- Holds the motor that turns a wafer chuck by toothed belt, and retains the spindle's rotary vacuum union.
- Datum: the spindle's axis, x toward the motor, mm.
- Hangs on four posts with M4 threads at (20, ±26) and (63, ±26).
- Motor, 330 g, below the plate at x 47.5: pilot Ø21.96, 2 high; four M3 threads on a 31 square. It must slide 3.5 inward to slip the belt on, and 1.5 outward to tension it.
- The spindle's Ø6 nose passes through; its pulley's Ø16 hub enters 0.5. The union's Ø17 collar rises 2 mm into it and floats 0.7 each way; three M3 shoulder screws at radius 14.5 retain it.
- The endless belt, 6 wide, must be changeable with plate and spindle in place and the union off.
- Belt pull: 0.33 N m / 20.4 mm = 16 N, plus pretension.
- Room: x -21 to 75, y ±40.
- 150 a year.

All the features lie in one plane, so a laser-cut plate of 4 mm 6061 does the job without tooling. Only the union's three M3 threads are added afterwards, in a jig. It is black anodised.

The motor needs 5 mm of movement in all. Its pilot runs in a slot 22.2 mm wide, which guides it straight along the line of centres, and its four screws run in 3.4 mm slots of the same travel.

The belt is endless and the spindle's nose passes through the plate, so a closed hole would let it out only with a sharp fold. A gate 12 mm wide therefore opens the nose hole to the plate's edge. With the union off, the 6 mm belt goes round the nose and out that way.

The nose hole is Ø22. It leaves 2.5 mm round the union's collar, far more than its 0.7 mm of float, and 2 mm of metal before the union's threads.

The outline is 62 mm wide across the posts and narrows toward the gate, within the room given.

The model, in CadQuery:

```python
"""Motor plate. Origin on the spindle's axis. The motor slides in slots; with the union off, the belt goes round the spindle's nose and out by the gate."""

import cadquery as cq

BOTH = (-1, 1)
CLEARANCE = {2: 2.4, 2.5: 2.9, 3: 3.4, 4: 4.5}  # ISO 273 medium
TIP_R = 1
BIG_MOTOR = (42, 41, 14, 21, 31, 3)
MOTOR_PILOT_D = 22
BELT_CENTRES = 47.5
SLACKEN, TAKE_UP = 3.5, 1.5  # the motor slides in, for the belt to pass its flange, and out
POSTS = [(x, 26 * s) for x in (20, 63) for s in BOTH]  # from the spindle's axis
MOTOR_PLATE_T, MOTOR_PLATE_R = 4, 5
NOSE_HOLE_D, BELT_GATE = 22, 12
MOTOR_PLATE_SIDE = [(-18, 14), (16, 31), (69, 31)]
PILOT_SLOT_W = MOTOR_PILOT_D + 0.2
UNION_SCREW_R = 14.5

travel = SLACKEN + TAKE_UP
left = MOTOR_PLATE_SIDE[0][0]

part = (
    cq.Workplane("XY")
    .polyline(MOTOR_PLATE_SIDE + [(x, -y) for x, y in reversed(MOTOR_PLATE_SIDE)])
    .close()
    .extrude(MOTOR_PLATE_T)
    .edges("|Z")
    .fillet(MOTOR_PLATE_R)
)

# slots for the motor's pilot and screws
part = (
    part.faces(">Z")
    .workplane(origin=(BELT_CENTRES + (TAKE_UP - SLACKEN) / 2, 0, 0))
    .slot2D(travel + PILOT_SLOT_W, PILOT_SLOT_W)
    .rarray(BIG_MOTOR[4], BIG_MOTOR[4], 2, 2)
    .slot2D(travel + CLEARANCE[3], CLEARANCE[3])
    .cutThruAll()
)

# the spindle's nose and the belt's gate
part = (
    part.faces(">Z")
    .workplane(origin=(0, 0, 0))
    .pushPoints([(0, 0)])
    .hole(NOSE_HOLE_D)
    .moveTo(left / 2, 0)
    .rect(-left, BELT_GATE)
    .cutThruAll()
)
part = (
    part.edges("|Z")
    .edges(cq.selectors.BoxSelector(
        (left - 1, -BELT_GATE / 2 - 0.1, -1),
        (0, BELT_GATE / 2 + 0.1, MOTOR_PLATE_T + 1),
    ))
    .fillet(TIP_R)
)

# screws of the union and the posts
result = (
    part.faces(">Z")
    .workplane(origin=(0, 0, 0))
    .polarArray(UNION_SCREW_R, 0, 360, 3)
    .hole(3)
    .pushPoints(POSTS)
    .hole(CLEARANCE[4])
)
```
